A belt grinder's contact wheel needs a hub that joins it to its drive and its bearings. Datum: the face that the wheel rests on, positive away from the wheel.

The wheel has a bore of 80 and a web 14 thick, held by four M8 screws on a 112 circle; its abrasive belt is centred at −50. A ribbed drive belt (profile PJ, twelve ribs) runs at +35.5, from a motor pulley 100 across at 2,900 rpm. The wheel should turn at about 1,800 rpm and take 4 kW.

Two steel bearing cups open outward at −98 and +52. Each has a head 62 across and 22 long, and a shank 50.07 across and 20 long, which alone may carry load; the head must stay free.

Grinding pushes with up to 480 N, the drive belt pulls with 600 N. All this rides on a force-controlled slide, so weight hurts. 1,000 a year.

The speeds set the pulley: 100 × 2,900 / 1,800 is about 160, so the hub's largest rim is 160 across. It is 34 wide and carries twelve grooves of 2.34 pitch, 28 in all. Cutting them straight into the hub saves a separate pulley and its screws.

Since weight counts, I turn it from aluminium 6061-T6. A step of 130 takes the four M8 threads, and a spigot of 80 centres the wheel.

The bore is 50 in the middle and 63 for 22 mm at each end. So each cup's shank grips, and its head has 0.5 of air all round and keeps its ground size. The grip of 0.07 falls to 0.045 in the widest H7 bore, and must survive heat, because aluminium grows more than steel: 0.045 / (50 × 11.5 × 10⁻⁶) = 78 °C of warming before it is lost.

The torque is small, 4,000 / 190 = 21 N·m. The spigot's wall is 15 thick in the middle and 8.5 over the cup's head.

The model, in build123d:

```python
"""Wheel hub. The brief's datum, the face that the wheel rests on, lies at z = 20 here; +z points away from the wheel."""

import math
from collections import namedtuple
from build123d import *

LEAD_IN, TAPER_ANGLE = 0.5, 20
RAMP_ANGLE = 30
SLIP = 0.04
PITCH = {3: 0.5, 4: 0.7, 5: 0.8, 6: 1, 8: 1.25, 10: 1.5, 12: 1.75, 16: 2, 20: 2.5}
DRILL_POINT = 140
CENTRE = [(0, 0)]
CUT = Mode.SUBTRACT
Seat = namedtuple("Seat", "name side floor mouth d at cored fit ramp", defaults=((0, 0), 0, False, 0))
Flat = namedtuple("Flat", "name side floor mouth corners")
Holes = namedtuple("Holes", "name side level at d depth thread head reamed frame", defaults=(0, None, False, None))
Groove, BoreGroove = namedtuple("Groove", "d z0 z1"), namedtuple("BoreGroove", "d z0 z1")
Annulus = namedtuple("Annulus", "name side floor mouth inner outer")
Slot = namedtuple("Slot", "name side floor mouth d ends fit", defaults=(False,))
Round = namedtuple("Round", "start outside inside crown taper", defaults=((), 0, 0))


def tapped(name, side, level, at, size, depth):
    return Holes(name, side, level, at, size - PITCH[size], depth + 3 * PITCH[size], (size, depth))


def polar(r, angle, at=(0, 0)):
    return at[0] + r * math.cos(math.radians(angle)), at[1] + r * math.sin(math.radians(angle))


def beside(r, angle, offset, at=(0, 0)):
    return polar(offset, angle + 90, polar(r, angle, at))


def slot_outline(slot):
    (a, b), r = slot.ends, slot.d / 2
    angle = math.degrees(math.atan2(b[1] - a[1], b[0] - a[0]))
    return [(*beside(u, angle, v, at), r) for at, u, v in ((a, -r, -r), (b, r, -r), (b, r, r), (a, -r, r))]


def ring(d, count, start=0, at=(0, 0)):
    return [polar(d / 2, start + 360 * k / count, at) for k in range(count)]


def oblong(u0, u1, v0, v1, r=0):
    return [(u0, v0, r), (u1, v0, r), (u1, v1, r), (u0, v1, r)]


def spot(side, level, u=0, v=0):
    return Vector({"x": (level, u, v), "y": (u, level, v), "z": (u, v, level)}[side[-1]])


def way(side):
    return spot(side, -1 if side[0] == "-" else 1)


def on(side, level, at=(0, 0), turn=0):
    """The place of a piece whose z points to that side."""
    return Plane(spot(side, level, *at), (0, 1, 0) if side[-1] == "x" else (1, 0, 0), way(side)).location * Rot(0, 0, turn)


def across(axis, level):
    return {"x": Plane.YZ.offset(level), "y": Plane.XZ.offset(-level), "z": Plane.XY.offset(level)}[axis[-1]]


def outline(corners, plane=Plane.XY):
    """A sketch through corners (u, v) or (u, v, radius)."""
    points, runs = [Vector(*c[:2]) for c in corners], []
    for k, (p, c) in enumerate(zip(points, corners)):
        if len(c) > 2 and c[2]:
            a, b = (points[k - 1] - p).normalized(), (points[(k + 1) % len(points)] - p).normalized()
            half = math.acos(a.dot(b)) / 2
            runs.append([p + a * (c[2] / math.tan(half)), p + (a + b).normalized() * (c[2] / math.sin(half) - c[2]), p + b * (c[2] / math.tan(half))])
        else:
            runs.append([p])
    edges = []
    for run, after in zip(runs, runs[1:] + runs[:1]):
        if len(run) == 3:
            edges.append(Edge.make_three_point_arc(*run))
        if (after[0] - run[-1]).length > 1e-6:
            edges.append(Edge.make_line(run[-1], after[0]))
    return plane * Face(Wire(edges))


def slab(axis, a, b, corners, mode=Mode.ADD):
    extrude(outline(corners, across(axis, a)), b - a, dir=spot(axis, 1), mode=mode)


def boss(axis, a, b, d, at=CENTRE, mode=Mode.ADD):
    with BuildSketch(across(axis, a)) as circles:
        with Locations(*at):
            Circle(d / 2)
    extrude(circles.sketch, b - a, dir=spot(axis, 1), mode=mode)


def barrel(axis, profile, at=(0, 0), mode=Mode.ADD):
    """Revolves a profile of (radius, level) or (radius, level, corner radius)."""
    seat = Plane(on(axis, 0, at))
    revolve(outline(profile, Plane(seat.origin, seat.x_dir, -seat.y_dir)), Axis(seat.origin, seat.z_dir), mode=mode)


def stepped(start, steps, sense, crown=0, taper=0):
    """One wall of a turned piece as (radius, z), with a lead-in at each edge that stands out; sense is -1 in a bore."""
    points, z = [], start
    for k, (d, to) in enumerate(steps):
        fall = crown if d == max(steps)[0] else 0
        r = d / 2 - fall
        first, last = (not 0 <= n < len(steps) or (d - steps[n][0]) * sense > 3 * LEAD_IN for n in (k - 1, k + 1))
        points += [(r - sense * LEAD_IN, z), (r, z + LEAD_IN)] if first else [(r, z)]
        points += [(d / 2, z + (to - z) * t) for t in (0.25, 0.75) if fall]
        points += [(r, to - LEAD_IN), (r - sense * LEAD_IN, to)] if last else [(r, to)]
        z = to
    return points[:-2] + [(r, z - taper), (r - taper * math.tan(math.radians(TAPER_ANGLE)), z)] if taper else points


def turn(shape):
    inner = stepped(shape.start, shape.inside, -1) if shape.inside else [(0, shape.start), (0, shape.outside[-1][1])]
    barrel("z", stepped(shape.start, shape.outside, 1, shape.crown, shape.taper) + inner[::-1])


def drill(*patterns):
    bores = []
    for holes in patterns:
        r = holes.d / 2
        wide, deep = holes.thread or holes.head or (holes.d, 0)
        step = [(wide / 2, -deep), (r, -deep)] if deep else []
        tip = holes.depth + r / math.tan(math.radians(DRILL_POINT / 2))
        bore = Solid.revolve(outline([(0, 0), (wide / 2, 0), *step, (r, -holes.depth), (0, -tip)], Plane.XZ), 360, Axis.Z)
        bores += [(holes.frame or Location()) * on(holes.side, holes.level, p) * bore for p in holes.at]
    if bores:
        add(bores, mode=CUT)


def machine(features):
    for f in features:
        if isinstance(f, Flat):
            slab(f.side, f.floor, f.mouth, f.corners, CUT)
        elif isinstance(f, Seat) and f.fit:
            r, edge = f.d / 2, f.mouth - math.copysign(f.ramp or LEAD_IN, f.mouth - f.floor)
            flare = f.ramp * math.tan(math.radians(RAMP_ANGLE)) or LEAD_IN
            barrel(f.side[-1], [(0, f.floor), (r, f.floor), (r, edge), (r + flare, f.mouth), (0, f.mouth)], f.at, CUT)
        elif isinstance(f, Groove):
            barrel("z", oblong(f.d / 2, f.d, f.z0, f.z1), mode=CUT)
        elif isinstance(f, BoreGroove):
            boss("z", f.z0, f.z1, f.d, mode=CUT)
        elif isinstance(f, Annulus):
            barrel(f.side[-1], oblong(f.inner / 2, f.outer / 2, f.floor, f.mouth), mode=CUT)
        elif isinstance(f, Slot):
            slab(f.side, f.floor, f.mouth, slot_outline(f), CUT)
        elif isinstance(f, Seat):
            boss(f.side, f.floor, f.mouth, f.d, [f.at], CUT)
    drill(*[f for f in features if isinstance(f, Holes)])


LARGE_PULLEY = 160
RIBS = 12
RIB_PITCH = 2.34
RIB_ANGLE = 40
RIB_GROOVE = 2.1
RIB_ROOT = 0.4
DRIVE_MID = 55.5
RIB_PLACES = [DRIVE_MID + RIB_PITCH * (k - (RIBS - 1) / 2) for k in range(RIBS)]
HUB_BOLTS = ring(112, 4, 45)
CUP_D = 62
CUP_HEAD = 22
CUP_SHANK = 50
WHEEL_HUB = Round(-78, [(80 - SLIP, 20), (130, 38), (LARGE_PULLEY, 72)], [(CUP_D + 1, CUP_HEAD - 78), (CUP_SHANK, 72 - CUP_HEAD), (CUP_D + 1, 72)])
WHEEL_HUB_CUTS = [tapped("wheel", "-z", 20, HUB_BOLTS, 8, 18)]


def rib(r, z, depth):
    """A rib, or the groove for it, as (radius, z) below a pulley's rim."""
    return [(r - deep, z + s * (RIB_ROOT / 2 + (RIB_GROOVE - deep) * math.tan(math.radians(RIB_ANGLE / 2)))) for deep, s in ((0, -1), (depth, -1), (depth, 1), (0, 1))]


with BuildPart() as hub:
    turn(WHEEL_HUB)
    for z in RIB_PLACES:
        barrel("z", rib(LARGE_PULLEY / 2, z, RIB_GROOVE), mode=CUT)
    machine(WHEEL_HUB_CUTS)

result = hub.part
```
